A 125 A five-pole inlet is mounted on the outside of a sealed power board, and this piece holds it there against a pull of 400 N and IP67 water; 2,000 are needed a year. From the wall's outer face on the inlet's axis, the wall has an 80 mm opening and four M6 holes on a 104 mm square, for screws sealed by nylon rings under their heads, with a 3 mm sponge gasket to be squeezed to 2 mm, and the board's rim begins 79 mm to one side. Five contacts on a 42.5 mm circle rest their 20 mm collars, 2 mm thick, at +20 mm and run back, 18 mm thick, to -25 mm, each with two M8 clamping screws that face outward 6.5 and 16 mm from its rear end; the plug shroud, held by five 2.9 mm screws from behind on a 32 mm radius, enters with a 90 mm spigot from +20 to +23.2 mm round which lies a 2.5 mm O-ring, then a 93.8 mm pilot, and its flange stops at +29 mm, while a loose locking ring with a 3 mm flange and 100.4 mm eye must turn behind that flange.

Live contacts stand in it, so the base is moulded in PA6 V0, hollow throughout with main walls of about 3 mm; the screw pockets' walls are 2 mm, the contacts' tubes 1.4 to 2.2 mm and the partitions 1.2 to 1.4 mm.

The 134 mm square flange is 14 mm deep but a shell. Its depth gives stiffness for 400 N, or 100 N per screw. Solid bosses under the screws touch the wall, so tightening can't crush the gasket past 2 mm; a round wall under the neck presses it near the opening.

The neck is 99.8 mm across and ends at 29 mm. Its 94 mm bore leaves 2 mm beside the spigot, which squeezes the O-ring by 20%. Twelve ribs outside end at 25.5 mm, so the locking ring's 3 mm flange has 3.5 mm and turns freely.

The contacts' collars are only 5 mm apart. Partitions 6 mm high between them lengthen the air path to about 10 mm. Behind the floor each contact has its own tube, 2 mm longer than the contact, with a slot for its clamping screws that also stops it turning.

The model, in CadQuery:

```python
"""Inlet base."""

from math import cos, radians, sin, tan
import cadquery as cq

GASKET_SEAT = 2
DRAFT = 0.5
SLOPE = tan(radians(DRAFT))
PLAY = 0.2  # taken off the neck's diameter, and added to the partitions' thickness
GASKET_STOP = {4: 6.3, 5: 9, 6: 10}
PARTITION = 1.2
TUBE_WALL, TUBE_OVER, TUBE_PLAY = 1.8, 2, 0.1  # tubes round the terminals


class Contact:
    """Sizes that go with a rated current."""

    def __init__(self, terminal, tail, screw, screws_at):
        self.terminal = terminal
        self.tail = tail
        self.screw = screw
        self.screws_at = screws_at


class Connector:
    """One size of outlet or inlet; pin circle to IEC 60309-2."""

    def __init__(self, contact, poles, circle, flange, holes, screw, barrel, post_at):
        self.contact = contact
        self.poles = poles
        self.circle = circle
        self.flange = flange
        self.holes = holes
        self.screw = screw
        self.barrel = barrel
        self.post_at = post_at

    @property
    def angles(self):
        """Earth at six o'clock (on the board it is turned to three), then neutral, L3, L2 and L1, clockwise from the front."""
        return [-90 - k * 360 / self.poles for k in range(self.poles)]

    @property
    def pins(self):
        return [polar(self.circle / 2, a) for a in self.angles]

    @property
    def posts(self):
        """Screws that close the connector: one between each two contacts."""
        return [polar(self.post_at, a + 180) for a in self.angles]

    @property
    def fixings(self):
        return [(i * self.holes[0] / 2, j * self.holes[1] / 2) for i in (-1, 1) for j in (-1, 1)]


A125 = Contact(terminal=18, tail=25, screw=8, screws_at=(6.5, 16))
INLET = Connector(A125, 5, 42.5, flange=(134, 134), holes=(104, 104), screw=6, barrel=50, post_at=32)
INLET_FLANGE_T, INLET_FLANGE_R, INLET_WALL, INLET_SEAT, INLET_POCKET = 14, 12, 3, 7, 14
INLET_FLOOR = 20
INLET_STEP = 25.5
INLET_NECK = 29
INLET_RIB = (3, 2)
INLET_RIBS = 12
INLET_PARTITION = (28, 6)  # reach and height: 10 of air from collar to collar
CLEAR = {2.9: 3.2, 4: 4.5, 5: 5.5, 6: 6.6}


def polar(r, angle):
    return r * cos(radians(angle)), r * sin(radians(angle))


def level(z):
    return cq.Workplane("XY", origin=(0, 0, z))


def flange_outline(c, inset):
    """The square flange."""
    return (
        cq.Sketch()
        .rect(c.flange[0] - 2 * inset, c.flange[1] - 2 * inset)
        .vertices()
        .fillet(INLET_FLANGE_R - inset)
    )


def peg(d, tip, root, points=((0, 0),)):
    """Round bosses or cored holes along z: d across at the height tip, and wider by the draft toward the height root."""
    solid = (
        cq.Workplane("XZ")
        .polyline([(0, root), (d / 2 + abs(tip - root) * SLOPE, root), (d / 2, tip), (0, tip)])
        .close()
        .revolve(360, (0, 0, 0), (0, 1, 0))
        .val()
    )
    return cq.Workplane("XY").pushPoints(list(points)).eachpoint(lambda loc: solid.moved(loc), True)


def terminal_tubes(c, root):
    """A tube round each terminal, from the underside of the floor."""
    t = c.contact
    return peg(t.terminal + 2 * (TUBE_PLAY + TUBE_WALL), -t.tail - TUBE_OVER, root, c.pins)


def terminal_rooms(c, floor):
    """The tubes' bores, and the slots in which the clamping screws keep the contacts from turning."""
    t = c.contact
    end = -t.tail - TUBE_OVER
    return (
        level(end)
        .polarArray(c.circle / 2 + t.terminal / 2, -90, 360, c.poles)
        .rect(4 * TUBE_WALL, t.screw + 1)
        .extrude(TUBE_OVER + t.screws_at[-1] + (t.screw + 1) / 2, taper=DRAFT)
        .union(peg(t.terminal + 2 * TUBE_PLAY, floor, end, c.pins))
    )


c, w = INLET, INLET_WALL
bore = c.barrel - w

part = (
    level(0)
    .placeSketch(flange_outline(c, 0))
    .extrude(INLET_FLANGE_T, taper=2)
    .faces(">Z")
    .edges()
    .fillet(w + 1)
    .cut(level(0).placeSketch(flange_outline(c, w)).extrude(INLET_FLANGE_T - w, taper=2))
)

# The neck presses the gasket and carries the ring; the pins stand on its floor
ribs = (
    level(INLET_FLANGE_T)
    .polarArray(c.barrel - 1 + (INLET_RIB[0] + 1) / 2, 0, 360, INLET_RIBS)
    .rect(INLET_RIB[0] + 1, INLET_RIB[1])
    .extrude(INLET_STEP - INLET_FLANGE_T, taper=1)
)
part = (
    part
    .union(peg(2 * c.barrel - PLAY, INLET_NECK, INLET_FLANGE_T))
    .union(peg(2 * c.barrel - PLAY, GASKET_SEAT, INLET_FLANGE_T - w))
    .union(ribs)
    .cut(peg(2 * bore, INLET_FLOOR, INLET_NECK))
    .cut(peg(2 * bore, INLET_FLOOR - w, 0))
)

# Partitions between the pins' collars
star = (
    cq.Sketch()
    .parray(INLET_PARTITION[0] / 2, 90, 360, c.poles)
    .rect(INLET_PARTITION[0], PARTITION + PLAY)
    .reset()
    .clean()
)
part = part.union(level(INLET_FLOOR).placeSketch(star).extrude(INLET_PARTITION[1], taper=1))

# Sunk seats for the flange screws
part = (
    part
    .union(peg(INLET_POCKET + 4, INLET_SEAT - w, INLET_FLANGE_T - w, c.fixings))
    .union(peg(INLET_POCKET, GASKET_SEAT, INLET_SEAT - w, c.fixings))
    .union(peg(GASKET_STOP[c.screw], 0, GASKET_SEAT, c.fixings))
    .cut(peg(INLET_POCKET, INLET_SEAT, INLET_FLANGE_T, c.fixings))
    .copyWorkplane(level(INLET_NECK))
    .pushPoints(c.fixings)
    .hole(CLEAR[c.screw])
)

part = (
    part
    .union(terminal_tubes(c, INLET_FLOOR - w))
    .cut(terminal_rooms(c, INLET_FLOOR))
    .copyWorkplane(level(INLET_NECK))
    .pushPoints(c.posts)
    .hole(CLEAR[2.9])
)

result = part
```
